- Sleeve that guides, catches and shields a transceiver on a switch board; 300,000 yearly. Millimetres: x forward from the connector's posts, y from the middle, z from the board.
- Module 18.35 × 8.5, port 18.65 × 8.8, underside z 0.75. Stops at x 0 (60 N); caught in both flanks at x 29.9, z 4.25 (125 N).
- Board holes 1.05, pressed cold, 45 N each: y −9.5, x 34.6/25.6/16.6/7.6/−3.1; y 9.5, x 30.1/21.1/12.1/3.1/−7.6; y ±3.6, x −10.6.
- Connector: x −9.9 to 2.9, 5.35 high; enclose it.
- Separate floor: flanges outside the walls, hooked at z 2.85.
- Sink pad through the roof: x 0.2/30.8, y ±6.9.
- Clip outside the walls: windows at x 5.1/25.2, lower edges z 6.2, pulling up 12 N.
- Light pipe: 1.3 pegs at y ±8.14, z 3.9; 2.3 tip sliding at x 36.4, z 13.05.
- Contact combs clasp the mouth, x 47.5.

One folded strip can be guide, spring and shield, so the body is 0.25 mm nickel silver from a progressive die.

The latches set the temper. Each tongue leans in 0.6 mm and has slits ending 6.45 mm from its tip. Tapered from 1.8 to 1.0 mm, it reaches about 640 MPa when pushed flush. R700 yields at 660 or more: a thin margin, to be tested.

The stop is folded down from the sink's window. The module bears close under the roof, so 60 N gives about 300 MPa.

Pins with an eye, 1.19 wide, squeeze into the 1.05 holes. The rear pair has no side wall above it, so the closed rear wall turns forward and up as a strut keyed in the roof. It buckles at about 190 N, against 90 N.

Lances sheared from the walls hold floor and clip without extra pieces. A fork folded up from the roof guides the pipe's tip in a 2.5 seat.

The model, in build123d:

```python
"""Cage."""

from math import cos, radians, sin
from build123d import *

T, BEND_R, CORNER_R = 0.25, 0.3, 0.125
SLIT, RELIEF, SEAM = 0.25, 0.2, 0.02
GRAIN_R = 0.4  # stop, fork, rear wall and heel are bent along that strip's rolling direction
PORT_W = 18.65
PORT_H = 8.8
FRONT, REAR, UNDER = 47.5, -12.6, 0.5
SILL = UNDER + T  # a module on it has its card at the height of the connector's slot, 3.5
TOP = SILL + PORT_H + T
INNER, OUTER = PORT_W / 2, PORT_W / 2 + T
EAVE, ROOF_HALF = TOP - T - BEND_R, INNER - BEND_R
GRAIN_EAVE, ROOF_REAR, REAR_FOLD = TOP - T - GRAIN_R, REAR + T + GRAIN_R, REAR + T + BEND_R
WALL_REAR = ROOF_REAR + RELIEF
PINS = {-1: (34.6, 25.6, 16.6, 7.6, -3.1), 1: (30.1, 21.1, 12.1, 3.1, -7.6)}
REAR_PIN_X, REAR_PIN_Y = -10.6, 3.6
PIN_L, SHOULDER = 2.05, 1.4
PIN_FLANK = [(0.38, 0, 0.1), (0.73, -0.9, 1.5), (0.17, -PIN_L)]  # neck, belly, tip; a maker also coins the edges of the two beams round
EYE = [(0.14, -0.1, 0.1), (0.45, -0.9, 1.25), (0.14, -1.5, 0.1)]  # it spans all of the pin that is wider than the hole
BOSS_L, BOSS_W, BOSS_R, BOSS_Z = 2.1, 1.1, 0.3, 2.0
HEEL, HEEL_HALF, STRUT_HALF = T + GRAIN_R, REAR_PIN_Y - SHOULDER - SLIT, REAR_PIN_Y + SHOULDER
KEY_W, KEY_H = 3, 0.2
BITE_Y, BITE_Z = 4.45, 1.15  # where the rear wall gives its metal to the pins' tips
STOP_X, STOP_W, STOP_DROP = 0, 10, 1.4
LATCH_TIP = STOP_X + 29.9
LATCH_ROOT = 36.1
LATCH_Z, LATCH_W, LATCH_IN, LATCH_GAP = 4.25, 1.8, 0.6, 0.7
LATCH_TIP_W = 1.0  # tapered, to spread the bending along the tongue
WINDOW_FRONT, WINDOW_HALF = 31, 7.1
LANCE_L, LANCE_RISE = 1.2, 16
LANCE_REACH = LANCE_L * cos(radians(LANCE_RISE)) + T / 2 * sin(radians(LANCE_RISE))
LOCK_PLAY = 0.1
LOCK_L = LANCE_REACH + 2 * LOCK_PLAY
LOCK_MIDDLE = LANCE_REACH + SEAM - LOCK_L / 2  # a window has its play at the lance's root
FLAP_Y, FLAP_TOP, FLAP_X = OUTER + SEAM, 8.95, -11.1
TONGUE_X, TONGUE_Z = -8.0, (1.4, 4.6)
FLAP_LOCK_X, FLAP_LOCK_W = -10.2, 1.2
FLAP_LOCK_Z = sum(TONGUE_Z) / 2
FLOOR_REAR = 4.6
FLANGE_FOOT = SILL + BEND_R
FLANGE_FRONT = 39.7
PILOT_X = 44.5  # from here to the mouth the floor lies between the walls and sets the port's width
FLOOR_LOCK_Z = 1.65
FLOOR_LOCKS = {side: ((36.9, 0.6), ((pins[2] + pins[3]) / 2, 1.9)) for side, pins in PINS.items()}
WIDE, NARROW, NARROW_Z = (6, 3.0), (3, 2.8), 4.85  # fingers, pitch
TAIL_X, TAIL_L, TAIL_W, TAIL_PLAY = 38.45, 1.7, 0.8, 0.15
CLIP_X = 15.15
CATCH_X, CATCH_W, CATCH_Z = 10.05, 2.5, 6.2
CATCHES = (CLIP_X - CATCH_X, CLIP_X + CATCH_X)
REST_L, REST_W, REST_H, REST_Z = 2.4, 0.8, 0.35, 4.75
TIP_D = 2.3
TIP_Z = 13.05
FORK_X, FORK_HALF, FORK_TOP, FORK_CHAMFER = 36.3, 2.3, 14.05, 0.9
SEAT_D = TIP_D + 0.2  # the moulded tip slides through the punched seat
FORK_HOLE_REAR = 31.9
YOKE_Z = 3.9
PEG_HOLE_Y = 7.8
PEG_HOLE_D = 1.9
MID_ROOF = TOP - T / 2
MID_WALL = OUTER - T / 2
MID_REAR = REAR + T / 2
FORK_FOLD, STOP_FOLD, FLAP_FOLD, REAR_HALF = FORK_X + T + GRAIN_R, STOP_X - T - GRAIN_R, FLAP_Y - BEND_R, ROOF_HALF - RELIEF
HEEL_SECTION = [(MID_REAR, BITE_Z), (MID_REAR, T / 2, GRAIN_R), (REAR_PIN_X, T / 2, GRAIN_R), (REAR_PIN_X, BITE_Z)]
LATCH_SECTION = [(LATCH_ROOT + 0.1, MID_WALL), (LATCH_ROOT, MID_WALL, 0.5), (LATCH_TIP, MID_WALL - LATCH_IN)]
LANCE = [(-0.15, 0), (0, 0, 0.1), (LANCE_L * cos(radians(LANCE_RISE)), LANCE_L * sin(radians(LANCE_RISE)))]
RAMP = [(-REST_L / 2 - 0.15, 0), (-REST_L / 2, 0, 0.1), (-REST_L / 2 + REST_H, REST_H, 0.1)]


def rounded(points, radius=CORNER_R):
    """Gives each corner that has no radius the die's usual one."""
    return [(*p, radius)[:3] for p in points]


def mirrored(points):
    """The same points on the other side of u = 0, in reverse order."""
    return [(-u, *rest) for u, *rest in reversed(points)]


def flipped(points):
    """The same points on the other side of v = 0, in reverse order."""
    return [(u, -v, *r) for u, v, *r in reversed(points)]


def spaced(count, pitch):
    return [(i - (count - 1) / 2) * pitch for i in range(count)]


def slot(u, v, du, dv):
    return rounded([(u - du / 2, v - dv / 2), (u + du / 2, v - dv / 2), (u + du / 2, v + dv / 2), (u - du / 2, v + dv / 2)])


def pin(u):
    """An eye-of-needle pin, from +u to -u."""
    return rounded([(u + du, *rest) for du, *rest in PIN_FLANK + mirrored(PIN_FLANK)])


def eye(u):
    return [(u + du, *rest) for du, *rest in EYE + mirrored(EYE)]


def wall_outline(side):
    """A side wall in x, z, with its five pins: notched for the floor's flanges, and down on the board behind the floor."""
    nose, bay = FLANGE_FRONT + LOCK_PLAY, FLOOR_REAR - LOCK_PLAY
    edge = [(FRONT, EAVE, 0), (FRONT, UNDER), (PILOT_X + LOCK_PLAY, UNDER, 0.1), (PILOT_X + LOCK_PLAY, SILL, 0.1), (nose, SILL), (nose, FLANGE_FOOT)]
    for x in (x for x in PINS[side] if x > bay):
        edge += [(x + SHOULDER, FLANGE_FOOT), (x + SHOULDER, 0), *pin(x), (x - SHOULDER, 0), (x - SHOULDER, FLANGE_FOOT)]
    edge += [(bay, FLANGE_FOOT), (bay, 0), *[p for x in PINS[side] if x < bay for p in pin(x)]]
    return rounded(edge + [(WALL_REAR, 0), (WALL_REAR, EAVE, 0)])


def tail_windows(fingers, middle=0):
    return [slot(TAIL_X, middle + v, TAIL_L, TAIL_W + 2 * TAIL_PLAY) for v in spaced(*fingers)]


WINDOW = rounded([(WINDOW_FRONT, WINDOW_HALF), (STOP_X, WINDOW_HALF), (STOP_X, STOP_W / 2 + 2 * SLIT),
                  (STOP_FOLD - RELIEF, STOP_W / 2 + 2 * SLIT), (STOP_FOLD - RELIEF, STOP_W / 2)])
STOP_TAB = [(STOP_W / 2, GRAIN_EAVE, 0), (STOP_W / 2, TOP - T - STOP_DROP, 0.3)]
OPENING = rounded([(FORK_HOLE_REAR, FORK_HALF + SLIT), (FORK_FOLD + RELIEF, FORK_HALF + SLIT), (FORK_FOLD + RELIEF, FORK_HALF)], 0.1)
FORK = rounded([(FORK_HALF, TOP + GRAIN_R, 0), (FORK_HALF, FORK_TOP - FORK_CHAMFER), (FORK_HALF - FORK_CHAMFER, FORK_TOP)])
KEY_SLOT = slot(REAR_PIN_X, 0, T + 2 * LOCK_PLAY, KEY_W + 2 * LOCK_PLAY)
LATCH_CUT = rounded([(LATCH_TIP - LATCH_GAP, LATCH_Z + LATCH_W / 2 + SLIT), (LATCH_ROOT + SLIT, LATCH_Z + LATCH_W / 2 + SLIT),
                     (LATCH_ROOT + SLIT, LATCH_Z + LATCH_W / 2), (LATCH_SECTION[0][0], LATCH_Z + LATCH_W / 2, 0)], 0.1)
LATCH = [(LATCH_SECTION[0][0], LATCH_W / 2), (LATCH_ROOT - RELIEF, LATCH_W / 2), (LATCH_TIP - 0.1, LATCH_TIP_W / 2)]
REAR_WALL = rounded([(REAR_HALF, GRAIN_EAVE, 0), (REAR_HALF, FLAP_TOP), (FLAP_FOLD, FLAP_TOP, 0), (FLAP_FOLD, 0, 0),
                     (BITE_Y, 0), (BITE_Y, BITE_Z), (HEEL_HALF, BITE_Z), (HEEL_HALF, HEEL, 0)])
STRUT = rounded([(HEEL_HALF, HEEL, 0), (HEEL_HALF, HEEL + RELIEF), (HEEL_HALF + SLIT, HEEL + RELIEF), (HEEL_HALF + SLIT, 0), *pin(REAR_PIN_Y)[::-1],
                 (STRUT_HALF, 0), (STRUT_HALF, TOP - T - SEAM), (KEY_W / 2, TOP - T - SEAM), (KEY_W / 2, TOP - T + KEY_H)], 0.1)
FLAP = rounded([(REAR_FOLD, FLAP_TOP, 0), (FLAP_X, FLAP_TOP), (FLAP_X, TONGUE_Z[1]), (TONGUE_X, TONGUE_Z[1], 0.4), (TONGUE_X, TONGUE_Z[0], 0.4),
                (FLAP_X, TONGUE_Z[0]), (FLAP_X, 0), (REAR_FOLD, 0, 0)])
FLAP_WINDOW = slot(FLAP_LOCK_X + LOCK_MIDDLE, FLAP_LOCK_Z, LOCK_L, FLAP_LOCK_W + 2 * LOCK_PLAY)


def outline(points):
    with BuildSketch() as face:
        with BuildLine():
            FilletPolyline([p[:2] for p in points], radius=[(*p, 0)[2] for p in points], close=True)
        make_face()
    return face.sketch


def section(path, t=T):
    """Strip of thickness t along a middle line whose corners have inside radii."""
    with BuildSketch() as face:
        with BuildLine():
            FilletPolyline([p[:2] for p in path], radius=[p[2] + t / 2 for p in path[1:-1]])
        trace(line_width=t)
    return face.sketch


def plate(plane, shapes, holes=(), t=T, mode=Mode.ADD):
    """Extrudes outlines, less their holes, to both sides of a plane."""
    with BuildSketch(plane, mode=Mode.PRIVATE) as flat:
        add([outline(s) if isinstance(s, list) else s for s in shapes])
        for hole in holes:
            add(outline(hole) if isinstance(hole, list) else hole, mode=Mode.SUBTRACT)
    extrude(flat.sketch, amount=t / 2, both=True, mode=mode)


def emboss(plane, places, length, width, radius, height):
    """Raises flat tops with walls at 45 degrees from a sheet whose outside is the plane."""
    for depth, mode in ((0, Mode.ADD), (T, Mode.SUBTRACT)):
        with BuildSketch(plane.offset(-depth), mode=Mode.PRIVATE) as root:
            with Locations(places):
                RectangleRounded(length + 2 * height, width + 2 * height, radius + height)
        extrude(root.sketch, amount=height, taper=45, mode=mode)


def disc(u, v, d):
    with BuildSketch() as face:
        with Locations((u, v)):
            Circle(d / 2)
    return face.sketch


def fold(plane, u, v, du, dv, width, radius=BEND_R):
    """A square bend whose middle lines meet at u, v and leave it toward du and dv."""
    reach = T + radius
    plate(plane, [section([(u + du * reach, v), (u, v, radius), (u, v + dv * reach)])], t=width)


def sheared(side, x, z, way, width, path):
    """A lance or bridge in a side wall: its opening and its strip. The path runs along way, and outward."""
    plane = Plane((x, side * MID_WALL, z), x_dir=way, z_dir=Vector(way).cross(Vector(0, side, 0)))
    start, end = path[0][0], max(path[-1][0], LANCE_L)
    with BuildPart() as opening:
        plate(plane, [[(start, -T), (end, -T), (end, T), (start, T)]], t=width)
    with BuildPart() as strip:
        plate(plane, [section(path)], t=width)
    return opening.part, strip.part


def roof():
    edge = [(FRONT, ROOF_HALF), (WALL_REAR, ROOF_HALF), (WALL_REAR, REAR_HALF), (ROOF_REAR, REAR_HALF)]
    window = [*WINDOW, (STOP_FOLD, STOP_W / 2, 0)]
    opening = [*OPENING, (FORK_FOLD, FORK_HALF, 0)]
    with BuildPart() as part:
        plate(Plane.XY.offset(MID_ROOF), [edge + flipped(edge)], [window + flipped(window), opening + flipped(opening), KEY_SLOT, *tail_windows(WIDE)])
        # Module stop
        fold(Plane.XZ, STOP_X - T / 2, MID_ROOF, -1, -1, STOP_W, GRAIN_R)
        plate(Plane.YZ.offset(STOP_X - T / 2), [STOP_TAB + mirrored(STOP_TAB)])
        # Fork for the light pipe
        fold(Plane.XZ, FORK_X + T / 2, MID_ROOF, 1, 1, 2 * FORK_HALF, GRAIN_R)
        plate(Plane.YZ.offset(FORK_X + T / 2), [FORK + mirrored(FORK)], [disc(0, TIP_Z, SEAT_D)])
    return part.part


def wall(side):
    pins = PINS[side]
    forms = [sheared(side, FLAP_LOCK_X, FLAP_LOCK_Z, (1, 0, 0), FLAP_LOCK_W, LANCE)]
    forms += [sheared(side, x, FLOOR_LOCK_Z, (0, 0, 1), width, LANCE) for x, width in FLOOR_LOCKS[side]]
    forms += [sheared(side, x, CATCH_Z + LANCE_REACH, (0, 0, -1), CATCH_W, LANCE) for x in CATCHES]
    forms += [sheared(side, x, REST_Z, (1, 0, 0), REST_W, RAMP + mirrored(RAMP)) for x in CATCHES]
    with BuildPart() as latch:
        plate(Plane.XY, [section([(x, side * y, *r) for x, y, *r in LATCH_SECTION])], t=LATCH_W)
        plate(Plane.XZ, [LATCH + flipped(LATCH)], t=2 * PORT_W, mode=Mode.INTERSECT)
    with BuildPart() as part:
        fold(Plane.YZ.offset((FRONT + WALL_REAR) / 2), side * MID_WALL, MID_ROOF, -side, -1, FRONT - WALL_REAR)
        cutout = LATCH_CUT + [(x, 2 * LATCH_Z - z, r) for x, z, r in reversed(LATCH_CUT)]
        plate(Plane.XZ.offset(-side * MID_WALL), [wall_outline(side)], [cutout, *tail_windows(NARROW, NARROW_Z), *map(eye, pins)])
        with Locations((0, 0, LATCH_Z)):
            add(latch.part)
        # Bosses that stiffen the wall over the pins
        outside = Plane((0, side * OUTER, BOSS_Z), x_dir=(1, 0, 0), z_dir=(0, side, 0))
        emboss(outside, [(x, 0) for x in pins if x > FLOOR_REAR], BOSS_L, BOSS_W, BOSS_R, T)
        # Lances for flap, floor and clip, and the clip's stops
        add([opening for opening, _ in forms], mode=Mode.SUBTRACT)
        add([strip for _, strip in forms])
    return part.part


def rear_wall():
    """One closed wall, whose corner flaps lock on the side walls."""
    with BuildPart() as part:
        fold(Plane.XY.offset(FLAP_TOP / 2), MID_REAR, FLAP_Y + T / 2, 1, -1, FLAP_TOP)
        plate(Plane.XZ.offset(-FLAP_Y - T / 2), [FLAP], [FLAP_WINDOW])
        mirror(about=Plane.XZ)
        fold(Plane.XZ, MID_REAR, MID_ROOF, 1, -1, 2 * REAR_HALF, GRAIN_R)
        plate(Plane.YZ.offset(MID_REAR), [REAR_WALL + mirrored(REAR_WALL)], [disc(side * PEG_HOLE_Y, YOKE_Z, PEG_HOLE_D) for side in PINS])
        # Heel, and strut with the rear pins
        plate(Plane.XZ, [section(HEEL_SECTION)], t=2 * HEEL_HALF)
        plate(Plane.YZ.offset(REAR_PIN_X), [STRUT + mirrored(STRUT)], [eye(side * REAR_PIN_Y) for side in PINS])
    return part.part


with BuildPart() as cage:
    add([roof(), wall(-1), wall(1), rear_wall()])

result = cage.part
```
